Two 64 mm pipe flanges with 20 degree backs and 2.85 mm rims are squeezed on a rubber gasket by a hinged ring; this is the half that swings open. The thicker of the two necks behind the flanges is 56 mm across. Take the ring's centre, midway between the flanges, as datum. The hinge is a 4.5 mm pin 41 mm to one side, in a fork with a 7 mm gap and ears of 5.5 mm radius. An M6 bolt swings up 46.5 mm to the other side, and a hand nut with a 10.5 mm face pulls on it with up to 2,500 N. The flange faces end 1.6 mm apart, but a new gasket first holds them about 2 mm apart. A cap begins 10 mm from the mid-plane. It is wet, handled daily, and made 5,000 times a year.

Groove, lug and hinge in one tough, rustless piece at a few thousand a year means investment cast 304, with only the hinge hole drilled.

The groove's flanks lie on the rims' backs, so ring tension becomes squeeze. Its root is 67 mm across, 1.5 mm clear of the rims, so there is always travel left. At both ends the groove flares, to pass the rims while the gasket is still thick.

The bolt pulls well outside the ring and bends it most near the lug. There the metal outside the groove grows from 3 mm at the crown to about 6 mm.

The lug's slot is 7 mm wide for the M6 bolt. A recess 12.5 mm across and 0.7 mm deep holds the nut, which must be slackened before the bolt can leave. The 6.4 mm tongue has 0.3 mm a side in the fork, and its 4.7 mm hole turns freely on the pin.

CAD program (CadQuery, mm):

```python
"""Upper clamp."""

from math import acos, cos, degrees, radians, sin, tan
import cadquery as cq

FLANGE_D = 64
RIM = 2.85
TAPER = 20  # back of the rim
FACE_GAP = 1.6  # the gasket as squeezed
NECK_D = 56
CLAMP_D, CLAMP_BORE, CLAMP_W = 73, 59, 14.5
ROOT_D = 67  # of the groove
FLARE, FLARE_SHIFT = 0.35, 2.5  # lead-in at the groove's ends: a wider groove about a centre beyond the split
LUG_GAP, LUG_T, LUG_REACH, LUG_ROOT = 11.5, 8, 55, 37
BOLT_X, SLOT_END = 46.5, 40
SLOT_W, TONGUE_W = 7, 6.4
HINGE_X, EAR_R, EAR_SLOPE, HINGE_PLAY = 41, 5.5, 45, 0.7
LUG_CORNER, CLAMP_EDGE = 1, 0.5
NUT_SEAT_D, NUT_SEAT_DEPTH = 12.5, 0.7  # keeps the wing nut from walking out of the slot
LUG_TOP = LUG_GAP / 2 + LUG_T
HINGE = cq.Vector(HINGE_X, 0)
PIVOT_HOLE = 4.7


def rim_at(d):
    """Thickness of a flange at diameter d."""
    return RIM + (FLANGE_D - d) / 2 * tan(radians(TAPER))


def polar(r, angle):
    return cq.Vector(r * cos(radians(angle)), r * sin(radians(angle)))


def clamp_half():
    """Half a grooved ring, with the slotted lug at one end and the boss of the hinge at the other."""
    fair = degrees(acos((CLAMP_D / 2 - EAR_R) / HINGE_X))
    heel = HINGE + polar(EAR_R, 270 - EAR_SLOPE)
    inner = heel + polar(EAR_R * 3, 180 - EAR_SLOPE)
    ring_end = polar(CLAMP_D / 2, fair)
    root, crown = (-LUG_ROOT, LUG_TOP), (0, CLAMP_D / 2)
    half = (
        cq.Workplane("XY")
        .moveTo(*root)
        .lineTo(-LUG_REACH, LUG_TOP)
        .lineTo(-LUG_REACH, LUG_GAP / 2)
        .lineTo(0, LUG_GAP / 2)
        .lineTo(inner.x, inner.y)
        .lineTo(heel.x, heel.y)
        .threePointArc(HINGE + polar(EAR_R, 0), HINGE + polar(EAR_R, fair))
        .lineTo(ring_end.x, ring_end.y)
        .threePointArc(polar(CLAMP_D / 2, (fair + 90) / 2), crown)
        .tangentArcPoint(root, relative=False)  # the ring deepens toward the lug, where the bolt bends it most
        .close()
        .extrude(CLAMP_W / 2, both=True)
    )
    half = half.edges("|Z and <X").fillet(LUG_CORNER)
    half = half.edges("|Z").edges(cq.selectors.NearestToPointSelector((*root, 0))).fillet(2 * LUG_CORNER)
    half = half.cut(cq.Workplane("XY").circle(CLAMP_BORE / 2).extrude(CLAMP_W, both=True))
    half = (
        half.edges("|Z")
        .edges(cq.selectors.NearestToPointSelector((-CLAMP_BORE / 2, LUG_GAP / 2, 0)))
        .fillet(3 * LUG_CORNER)
    )
    half = half.faces("<Z or >Z").edges().fillet(CLAMP_EDGE)
    # The groove's flanks lie on the backs of both rims, and flare at their ends to go over a gasket that is not yet squeezed
    for flare, shift in ((0, 0), (FLARE, FLARE_SHIFT)):
        flank = [(d / 2, FACE_GAP / 2 + rim_at(d) + flare) for d in (NECK_D, ROOT_D)]
        points = [(r, -z) for r, z in flank] + flank[::-1]
        groove = cq.Sketch().polygon(points + points[:1]).vertices(">X").fillet(CLAMP_EDGE).reset()
        half = half.cut(
            cq.Workplane("XZ", origin=(0, -shift, 0)).placeSketch(groove).revolve(360, (0, 0, 0), (0, 1, 0))
        )
    slot = (
        cq.Workplane("XZ")
        .center(-SLOT_END - LUG_REACH / 2, 0)
        .slot2D(LUG_REACH, SLOT_W)
        .extrude(-CLAMP_D / 2)
    )
    return half.cut(slot)


drilled = True

upper = clamp_half()

# room for the lower half's ears
corner = HINGE + polar(EAR_R + HINGE_PLAY, 90 + EAR_SLOPE)
for z in (TONGUE_W / 2, -CLAMP_W / 2 - TONGUE_W / 2):
    room = (
        cq.Workplane("XY")
        .box(6 * EAR_R, 3 * EAR_R, CLAMP_W / 2, centered=(True, False, False))
        .translate((0, -3 * EAR_R, 0))
        .rotate((0, 0, 0), (0, 0, 1), EAR_SLOPE)
        .translate((corner.x, corner.y, z))
    )
    upper = upper.cut(room)

upper = upper.cut(
    cq.Workplane("XZ", origin=(-BOLT_X, LUG_TOP, 0)).circle(NUT_SEAT_D / 2).extrude(NUT_SEAT_DEPTH)
)
if drilled:
    upper = upper.cut(
        cq.Workplane("XY", origin=(HINGE_X, 0, 0)).circle(PIVOT_HOLE / 2).extrude(CLAMP_W, both=True)
    )

result = upper
```
